At the rear of a servo motor 24 stiff coil wires must find their holes in a circuit board all at once. This part steers them and carries the board. Heights are from the coil formers' ends; angles from the horizontal, seen from the rear.

- Twelve tongues, 4 wide, 0.9 thick, 1.8 high, top corners rounded to 1 mm, outer faces at radius 52.95, every 30° from 90°.
- On each tongue's radial line, two 1.4 mm wires: 37.05 out and 6.71 to the anticlockwise side, 45.57 out and 10.97 to the clockwise side. They end 4.8 high.
- Three 2 mm leads at radius 52.5, at 45°, 105° and 165°.
- Board 2 mm thick, with 1.7 mm holes for the wires, 2 mm holes for the leads' bare ends, and 2.5 mm locating holes at radius 51, at 194° and 344°.
- Room: between diameters 60 and 114.
- Soldering heat, 400 V, hot windings.
- 10,000 a year.

The wires end 4.8 mm up and the board takes 2, so a plate 2 mm thick leaves 0.8 mm of wire to solder. The plate is a ring from 68 to 112 mm across.

Each coil wire gets a funnel 4.1 mm wide at the mouth. It narrows to 1.5 mm and keeps that width for the last half millimetre, so a wire may stand more than 1 mm off and still come through. It must then meet its hole in the board, and 0.1 mm of play on each peg lets the board shift and turn, by up to 0.16 mm at the wires farthest from the pegs. A funnel that ended 1.7 mm wide, like the board's hole, would let the wire catch by 0.16 mm. In 1.5 mm the wire can stand 0.05 mm off centre, which makes 0.21 mm with the board's share. A 1.7 mm hole has only 0.15 mm round the wire, so it can still catch by 0.06 mm. The board's designer is therefore asked for 2 mm wire holes: they have 0.3 mm round the wire, which leaves 0.09 mm to spare. The three leads have larger funnels of the same form. These end 2.3 mm wide under 2 mm holes, so a bare end can catch there; the leads are limp, and must be threaded by hand, one at a time, before the plate goes over the coil wires.

Twelve sockets with flared sides go over the tongues and set position and angle. Across the tongues' thickness their narrow ends measure 1.3 mm, centred on radius 52.5, which leaves over 0.2 mm at either face; the tongues' side edges locate the plate. Sockets of 1 mm on radius 52.55 would leave less than 0.03 mm at the tongues' inner faces, and a moulded ring this wide varies by more, so it could jam and stand high, with less wire to solder. Two 2.3 mm pegs carry the board. They stand 150° apart, so the board can't go on turned to a wrong place.

PPS with 40% glass insulates and withstands soldering and hot windings. All funnels and sockets open toward the formers and the pegs point the other way, so a plain two-part mould releases it.

The model, in build123d:

```python
"""Wire guide. It stands on the bobbins (the coil formers) at z = 0, between the end turns and the board, and its funnels gather the wires into the board's holes."""

from math import cos, radians, sin
from build123d import *

SLOTS = 12
YOKE_U = 53
TOOTH_STEP = 360 / SLOTS
TOOTH_ANGLES = [90 + k * TOOTH_STEP for k in range(SLOTS)]
BOBBIN_PLAY = 0.05
BOBBIN_R = 6
OUTER_FLANGE = YOKE_U - BOBBIN_PLAY
TONGUE_W, TONGUE_T = 4, 0.9
WIRE = 1.4
WIRE_STEP = 1.42
FIRST_LANE = 37.05
LAYERS = [(0, 10), (10, 2), (2, 10), (10, 6)]  # first and last lane of each, counted outward
GUIDE_T = 2
GUIDE_IN_R = 34
GUIDE_R = 56
FUNNEL = 1.3
FUNNEL_LAND = 0.5
RING_T = 2
RING_PEG_R = 51
RING_PEG_ANGLES = (194, 344)
RING_PEG_D = 2.3
LEAD_D = 2
WIRE_PLAY, LEAD_PLAY = 0.1, 0.3  # on the diameter, in the funnels' ends
SOCKET_PLAY = 0.2  # at either face of a tongue, as the moulded ring's width varies
PHASE_R, PHASE_ANGLES = 52.5, (45, 105, 165)  # each lead comes in between two coils of its own phase


def polar(r, angle):
    return r * cos(radians(angle)), r * sin(radians(angle))


def turned(points, angle):
    c, s = polar(1, angle)
    return [(x * c - y * s, x * s + y * c, *rest) for x, y, *rest in points]


def outline(points, plane=Plane.XY):
    """A face through corners (x, y) or (x, y, radius)."""
    with BuildSketch(plane) as face:
        Polygon(*[p[:2] for p in points], align=None)
        for radius in {p[2] for p in points if len(p) > 2}:
            spots = [Vector(p[:2]) for p in points if p[2:] == (radius,)]
            fillet([v for v in face.vertices() if any((Vector(v) - s).length < 1e-6 for s in spots)], radius)
    return face.sketch


def section(points):
    """Half of a round piece, through corners (r, z) or (r, z, radius)."""
    return outline(points, Plane.XZ)


def cutter(profile):
    with BuildPart() as tool:
        revolve(profile)
    return tool.part


def from_front(z):
    return Plane.XY.offset(z)


def coil_runs():
    """(u, v) of each straight run of the wire, in the order of winding. The wire moves on
    one lane in each rear end turn, and climbs to the next layer in a front one."""
    runs, side = [], 1
    for layer, (first, last) in enumerate(LAYERS):
        way = 1 if last > first else -1
        lanes = [lane for lane in range(first, last + way, way) for _ in "+-"]
        lanes = lanes[layer > 0:None if layer == len(LAYERS) - 1 else -1]
        for lane in lanes:
            runs.append((FIRST_LANE + lane * WIRE_STEP, side * (BOBBIN_R + (layer + 0.5) * WIRE_STEP)))
            side = -side
    return runs


COIL_ENDS = [turned([coil_runs()[0], coil_runs()[-1]], a) for a in TOOTH_ANGLES]  # start and finish of each coil
PHASE_PADS = [polar(PHASE_R, a) for a in PHASE_ANGLES]
RING_PEGS = [polar(RING_PEG_R, a) for a in RING_PEG_ANGLES]


def ring(r_in, r_out, height):
    with BuildPart() as part:
        with BuildSketch():
            Circle(r_out)
            Circle(r_in, mode=Mode.SUBTRACT)
        extrude(amount=height)
    return part.part


with BuildPart() as guide:
    add(ring(GUIDE_IN_R, GUIDE_R, GUIDE_T))
    for places, d in (([p for ends in COIL_ENDS for p in ends], WIRE + WIRE_PLAY), (PHASE_PADS, LEAD_D + LEAD_PLAY)):
        with Locations(*places):
            add(cutter(section([(0, 0), (d / 2 + FUNNEL, 0), (d / 2, GUIDE_T - FUNNEL_LAND), (d / 2, GUIDE_T), (0, GUIDE_T)])), mode=Mode.SUBTRACT)
    # sockets for the bobbins' tongues, with their lead-in; the tongues' side edges locate the guide
    with BuildSketch(from_front(GUIDE_T)):
        with PolarLocations(OUTER_FLANGE - TONGUE_T / 2, SLOTS, TOOTH_ANGLES[0]):
            Rectangle(TONGUE_T + 2 * SOCKET_PLAY, TONGUE_W)
    extrude(amount=-GUIDE_T, taper=-8, mode=Mode.SUBTRACT)
    with Locations(*[(*p, GUIDE_T) for p in RING_PEGS]):
        r = RING_PEG_D / 2
        add(cutter(section([(0, 0), (r, 0), (r - 0.03, RING_T), (r - 0.4, RING_T + 0.6), (0, RING_T + 0.6)])))

result = guide.part
```
